This part carries a robot arm's upper link on the elbow reducer. Datum: the reducer's output face, z forward.

- Output: 20 mm pilot bore; eight M8 threads, 12 mm deep, on a 42 mm circle, the first at 22.5°. Grease must not escape through the bore.
- Fixed lower link: 90 mm hole around the axis, front face at z = 1.2.
- Upper link: back face at z = 26.2, 9.53 mm thick, 60 mm bore. Eight countersunk M5 screws on 104 mm, the first at 0°, and a 5 mm dowel at radius 44 mm, 22.5°.
- Cover on the link's front: four M3 screws on 52 mm, the first at 0°, and a central M8.

Peak torque is 135 N m, either way. Keep it light, because the shoulder lifts it. Indoor use, one off.

Nearly everything here is round about one axis, so I turn it from 6061-T6 bar and then drill and tap it. Aluminium keeps the load on the shoulder low.

A 19.97 mm pilot centres it in the reducer. An 84 mm neck turns inside the lower link's 90 mm hole with 3 mm to spare. Above it, a flange 118 mm across and 12 mm thick gives the M5 screws full thread on their 104 mm circle. A 59.85 mm boss guides the link and ends flush with its front.

The M8 screws sit in 14 mm counterbores on a 10 mm floor, so 20 mm screws reach 10 mm into the output. At peak torque each of these positions carries 135 / (8 × 0.021) = 804 N, and each M5 position 325 N.

A groove in the back takes a 24 × 1.5 mm O-ring around the pilot, squeezed 23 %, to keep the grease in.

CAD program (CadQuery, mm):

```python
"""Elbow hub."""

from math import cos, radians, sin, tan
import cadquery as cq

LEAD_IN = 0.5
PILOT_PLAY = 0.03  # comes off a spigot's diameter
BOSS_PLAY = 0.15  # comes off a hub's boss; the countersunk screws centre the link
PITCH = {3: 0.5, 4: 0.7, 5: 0.8, 6: 1.0, 8: 1.25, 10: 1.5}
CLEARANCE = {3: 3.4, 4: 4.5, 5: 5.5, 6: 6.6, 8: 9, 10: 11}
TAP_DRILL = {3: 2.5, 4: 3.3, 5: 4.2, 6: 5, 8: 6.8, 10: 8.5}
POINT_ANGLE = 140  # of the drills
DOWEL = 5
REAMED_OFF = 0.02  # a dowel's hole is this much under size where it is pressed in, and over size where it slips
DOWEL_PRESS = DOWEL - REAMED_OFF


class O_RING:
    cord = 1.5
    groove_width = 2
    groove_depth = 1.15  # squeezed 23 %


DOWEL_IN_HUB = 7
PLATE, LOWER_PLATE = 9.53, 12.7  # 3/8 and 1/2 inch; the lower link bears most of the bending across the arm's plane
FINGER_GAP = 25  # between the two links, ISO 13854


class ELBOW_GEAR:  # size 25 strain-wave unit
    flange_front = 27
    pilot = 20
    output_screw = 8
    output_circle = 42


RING_SCREWS = 8  # in both output rings, both motor flanges and both links


class ELBOW_MOUNT:
    thick = 15.5


class ELBOW_HUB:
    gear = ELBOW_GEAR
    plate = PLATE
    d = 118
    thick = LOWER_PLATE + FINGER_GAP + ELBOW_MOUNT.thick - ELBOW_GEAR.flange_front
    neck = 84
    flange = 12
    boss = 60
    screw = 5
    circle = 104
    counterbore = 14
    seat = 10
    centre = 8
    centre_depth = 16.5
    o_ring = 24
    dowel_at = 44


HUB_PILOT_LENGTH = 3
HALF_STEP = 180 / RING_SCREWS


class CAP:
    screw = 3
    screws = 4
    circle = 52
    thread_depth = 9


def polar(radius, angle):
    return radius * cos(radians(angle)), radius * sin(radians(angle))


def bolt_circle(diameter, count, start=0):
    return [polar(diameter / 2, start + 360 * k / count) for k in range(count)]


def revolved(points):
    """A closed outline of (radius, z) points, revolved about z."""
    return cq.Workplane("XZ").polyline(points).close().revolve(360, (0, 0, 0), (0, 1, 0))


def ring(bore, outside, start, end):
    return revolved([(bore / 2, start), (outside / 2, start), (outside / 2, end), (bore / 2, end)])


def drill_point(d):
    return d / 2 / tan(radians(POINT_ANGLE / 2))


def blind_hole(d, depth, core, core_depth):
    """A tapped or reamed hole down from z = 0, over the drilled hole that comes before it."""
    return revolved([(0, 0), (d / 2, 0), (d / 2, -depth), (core / 2, -depth), (core / 2, -core_depth), (0, -core_depth - drill_point(core))])


def tap_drill_depth(d, depth):
    return depth + 2 * PITCH[d]


def tapped_hole(d, depth):
    return blind_hole(d, depth, TAP_DRILL[d], tap_drill_depth(d, depth))


def dowel_hole(d, depth):
    return blind_hole(d, depth + 0.5, DOWEL - 0.2, depth + 1.2)


def link_screws(hub):
    return bolt_circle(hub.circle, RING_SCREWS)


def hub_dowel(hub):
    return polar(hub.dowel_at, HALF_STEP)


def output_screws(gear):
    return bolt_circle(gear.output_circle, RING_SCREWS, HALF_STEP)


def hub_back(hub):
    """Pilot and seat for the reducer, then the neck if there is one; z = 0 on the output ring."""
    pilot, neck, rim, under = (hub.gear.pilot - PILOT_PLAY) / 2, hub.neck / 2, hub.d / 2, hub.thick - hub.flange
    return [(pilot - LEAD_IN, -HUB_PILOT_LENGTH), (pilot, LEAD_IN - HUB_PILOT_LENGTH), (pilot, 0), (neck - LEAD_IN, 0), (neck, LEAD_IN),
            *([(neck, under), (rim - LEAD_IN, under), (rim, under + LEAD_IN)] if neck < rim else [])]


def hub_front(hub):
    """The link's seat, and the boss that guides it."""
    rim, boss, top = hub.d / 2, (hub.boss - BOSS_PLAY) / 2, hub.thick + hub.plate
    return [(rim, hub.thick - LEAD_IN), (rim - LEAD_IN, hub.thick), (boss, hub.thick), (boss, top - LEAD_IN), (boss - LEAD_IN, top)]


CAP_SCREWS_AT = bolt_circle(CAP.circle, CAP.screws)
hub = ELBOW_HUB

top = hub.thick + hub.plate
groove = hub.o_ring + O_RING.cord
part = (
    revolved([(0, -HUB_PILOT_LENGTH), *hub_back(hub), *hub_front(hub), (0, top)])
    .cut(ring(groove - O_RING.groove_width, groove + O_RING.groove_width, 0, O_RING.groove_depth))
    .cut(tapped_hole(hub.centre, hub.centre_depth).translate((0, 0, top)))
    .copyWorkplane(cq.Workplane("XY", origin=(0, 0, top)))
    .pushPoints(output_screws(hub.gear))
    .cboreHole(CLEARANCE[hub.gear.output_screw], hub.counterbore, top - hub.seat)
    .copyWorkplane(cq.Workplane("XY", origin=(0, 0, top)))
    .pushPoints(link_screws(hub))
    .hole(hub.screw)
    .cut(dowel_hole(DOWEL_PRESS, DOWEL_IN_HUB).translate((*hub_dowel(hub), hub.thick)))
)
for x, y in CAP_SCREWS_AT:
    part = part.cut(tapped_hole(CAP.screw, CAP.thread_depth).translate((x, y, top)))

result = part
```
